Design the running rail for a gantry runway. Datum: the running edge, y measured back from it, x from mid-length.

The rail lies on a ground steel seat from y 22 to 62, on a beam 3,080 mm long. Blocks travel over x ±1,355. In each block two 40 mm rollers, centres 55 mm apart, pinch the rail from above and below on its outer 18.6 mm, and a third runs on the edge. The upper pinch roller can press with 7 kN, the lower with 2 kN and the edge roller with 2.7 kN. Wiper housings cover the first 20 mm, and a guard passes 12.5 mm above the top face.

It must run straight for years in oil mist and swarf, and be replaceable. Two per machine, 50 a year.

The rollers leave 55 − 40 = 15 mm between them, so the rail is 15 mm thick. It overhangs the seat by 22 mm. A roller's load acts about 9.3 mm from the edge, 12.7 mm off the seat. If only 40 mm of length carries it, the stress is 7,000 × 12.7 / (40 × 15² / 6) = 59 MPa.

Wear matters more, so it is C45 flat bar, hardened all round so that it stays straight, then ground. It is 50 mm wide and 3,060 mm long.

Thirty-one M8 screws at 100 mm pitch sit at y 38. There a screw takes 0.8 × 7 = 5.6 kN from the upper roller or 3.4 × 2 = 6.8 kN from the lower, clear of rollers and wipers. The 8 mm heads pass under the guard. The 9 mm holes let the rail be clocked straight. Six 8 mm dowel holes then fix it, and serve as the guide for reaming the seat. A spare with 8 mm holes couldn't be dowelled: once it is clocked straight, its holes can lie some tenths of a millimetre off those in the seat. A spare is therefore made with 10 mm dowel holes, by setting `dowel` to 10 in the program. Through them the seat is drilled out and reamed for 10 mm dowels. That reaches (10 − 8) / 2 = 1 mm past the old holes all round, enough to clear them away. The next spare has 12 mm holes in the same way.

The part in FreeCAD (millimetres):

```python
"""X rail. The running edge is at y = 0 and the rail lies on its -y side, so y 38 in the brief is y = -38 here. The seat is at z = 0."""

import math
import FreeCAD as App
import Part
from FreeCAD import Vector

UP = Vector(0, 0, 1)
DOWN = Vector(0, 0, -1)
CLEAR = {4: 4.5, 5: 5.5, 6: 6.6, 8: 9, 10: 11, 12: 13.5, 16: 17.5}  # ISO 273, medium


def grid(xs, ys, zs):
    return [(x, y, z) for x in xs for y in ys for z in zs]


def row(count, pitch):
    return [(k - (count - 1) / 2) * pitch for k in range(count)]


RAIL_W = 50
RAIL_T = 15
RAIL_SCREW = 38
SCREW_PITCH = 100
M8_BORE, M8_SINK = 15, 9  # DIN 974 counterbore
RAIL_L = {"X": 3060, "Y": 3240, "Z": 1600}
RAIL_HOLES = {axis: grid(row(math.ceil(length / SCREW_PITCH), SCREW_PITCH), [-RAIL_SCREW], [0]) for axis, length in RAIL_L.items()}
RAIL_DOWELS = {"X": grid(row(6, 500), [-RAIL_SCREW], [0]), "Y": grid(row(6, 500), [-RAIL_SCREW], [0]), "Z": grid(row(3, 600), [-RAIL_SCREW], [0])}


def holes(shape, spots, normal, d, depth, sink=0):
    """Holes into the face with this outward normal, countersunk at 90 degrees to the diameter sink."""
    inward = normal * -1
    shape = shape.cut([Part.makeCylinder(d / 2, depth, Vector(*spot), inward) for spot in spots])
    if sink:
        shape = shape.cut([Part.makeCone(sink / 2, d / 2, (sink - d) / 2, Vector(*spot), inward) for spot in spots])
    return shape


def counterbored(shape, pattern, top):
    """Holes for M8 cap screws, from the face z = top down to z = 0."""
    shape = holes(shape, level(pattern, top), UP, CLEAR[8], top)
    return holes(shape, level(pattern, top), UP, M8_BORE, M8_SINK)


def level(pattern, z):
    return [(x, y, z) for x, y, *_ in pattern]


axis = "X"
flush = False
dowel = 8  # the first rail's; 10 for its spare and 12 for the next, to clear the old holes out of the seat

# hardened all round so that it stays straight, and dressed under the press before it is ground
bar = Part.makeBox(RAIL_L[axis], RAIL_W, RAIL_T, Vector(-RAIL_L[axis] / 2, -RAIL_W, 0))
if flush:
    bar = counterbored(bar, RAIL_HOLES[axis], RAIL_T)
else:
    bar = holes(bar, RAIL_HOLES[axis], DOWN, CLEAR[8], RAIL_T)
    bar = holes(bar, level(RAIL_DOWELS[axis], RAIL_T), UP, dowel, RAIL_T, dowel + 1)

result = bar.removeSplitter()
Part.show(result)
```
